Please design the ring that holds the output bearing in a robot joint and carries its seal. Heights run along the axis toward the output.

The bearing is a crossed roller type, 65 mm outside and 10 wide. Its outer ring starts at radius 26.95 and its free face is at height 8; the inner ring turns. The housing grips only the lowest 2.5 mm of it, and ends in a flat face at height 0.5 that reaches out to radius 44.28. A cover band with an inside radius of 44.3 goes over everything.

A lip seal, 45 x 52 x 4, runs on the hub. Above turns a flange, with its underside at height 4.6 beyond radius 34.8 and at 13 within it. A felt ring 0.7 thick and 84 to 87 across must be squeezed to 0.5 under the outer part.

The bearing passes on a tilting moment of 74 N m. Spray reaches the joint. Quantity: 1,200 a year.

Every working face is round and shares one axis, so the cap is turned from 6061, drilled and anodised.

Its bore takes the 7.5 mm of bearing that stands out of the housing. The shoulder inside is drawn 0.03 mm below the bearing's nominal face. A ring may be about 0.1 mm narrower than its nominal 10, and would then lie loose by 0.07 mm, so each shoulder is faced to suit its own bearing: 0.03 mm less deep than that ring stands out of the housing, so that it pinches the ring when the screws are tight. It starts at radius 27.15 and touches the outer ring only.

Six countersunk M3 screws go on a 77 mm circle, midway across the free face. The tilting moment puts at most 2 x 74 / (6 x 0.0385) = 640 N on one of them. Their heads lie flush and inside the felt ring.

The flange's top at height 4.1 leaves the 0.5 mm that squeezes the felt. The nose, radius 34.3, clears the turning flange by 0.5 mm at the side and on top, and holds the seal in a 52 mm bore. A 1.4 mm chamfer at the mouth crushes a 1 mm O-ring against housing and bearing.

The part in FreeCAD (millimetres):

```python
"""Large bearing cap."""

import math
import FreeCAD as App
import Part
from FreeCAD import Vector

SEAM = 0.2  # gap on each side of a band or between two covers
SLIP = 0.04
PINCH = 0.03  # a shoulder is faced to suit its crossed roller bearing, and clamps it by this much
LEAD = 0.4  # lead-in chamfers
r, half, spigot = 46, 15, 9.5  # band radius and half width, shell seat length
bearing, seal, nose = (40, 65, 10), (45, 52, 4), 34.3
cap_screw, cap_circle, cap_start = (3, 10), 38.5, 0
BAND_WALL = 1.7
CAP_SCREWS = 6
HOUSING_TOP, BEARING_FLOOR = 0.5, -2
O_RING = 1

# heights along the axis
end = half + SEAM
tip = end - spigot
shoulder = r - BAND_WALL - SLIP / 2
bearing_top = BEARING_FLOOR + bearing[2]
cap_top = bearing_top + seal[2] + 0.5
cap_flange = tip - 1.6
CLEARANCE = {2: 2.4, 2.5: 2.9, 3: 3.4, 4: 4.5, 5: 5.5}
SUNK_HEAD = 2.24  # ISO 10642, in thread diameters


def polar(r, angle, z):
    return Vector(r * math.cos(math.radians(angle)), r * math.sin(math.radians(angle)), z)


def ring_of(r, count, z, start=0):
    """Places on a bolt circle."""
    return [polar(r, start + 360 * k / count, z) for k in range(count)]


def profile(*corners):
    """Half section of a turned piece: corners (radius, z), or (radius, z, chamfer)."""
    points = []
    for before, corner, after in zip(corners[-1:] + corners[:-1], corners, corners[1:] + corners[:1]):
        at = Vector(corner[0], 0, corner[1])
        if len(corner) == 3:
            for other in (before, after):
                along = Vector(other[0], 0, other[1]) - at
                points.append(at + along * (corner[2] / along.Length))
        else:
            points.append(at)
    return Part.Face(Part.makePolygon(points + points[:1]))


def turned(*corners):
    return profile(*corners).revolve(Vector(0, 0, 0), Vector(0, 0, 1), 360)


def sunk(places, d, wall):
    """What the drills take away, as one solid a hole."""
    hole, sink = CLEARANCE[d], SUNK_HEAD * d
    tool = turned((0, 0.1), (sink / 2 + 0.1, 0.1), (hole / 2, (hole - sink) / 2), (hole / 2, -wall - 0.1), (0, -wall - 0.1))
    return [tool.translated(place) for place in places]


lip = (bearing[0] + bearing[1]) / 4 + 0.9  # bears on the outer ring only
cap = turned((bearing[1] / 2, HOUSING_TOP, 1.4 * O_RING), (shoulder, HOUSING_TOP, 0.2), (shoulder, cap_flange, 0.2), (nose, cap_flange),
             (nose, cap_top, LEAD), (seal[1] / 2, cap_top, LEAD), (seal[1] / 2, bearing_top + 0.4), (lip, bearing_top + 0.4),
             (lip, bearing_top - PINCH), (bearing[1] / 2, bearing_top - PINCH))
cap = cap.cut(sunk(ring_of(cap_circle, CAP_SCREWS, cap_flange, cap_start), cap_screw[0], cap_flange - HOUSING_TOP))

result = cap
Part.show(result)
```
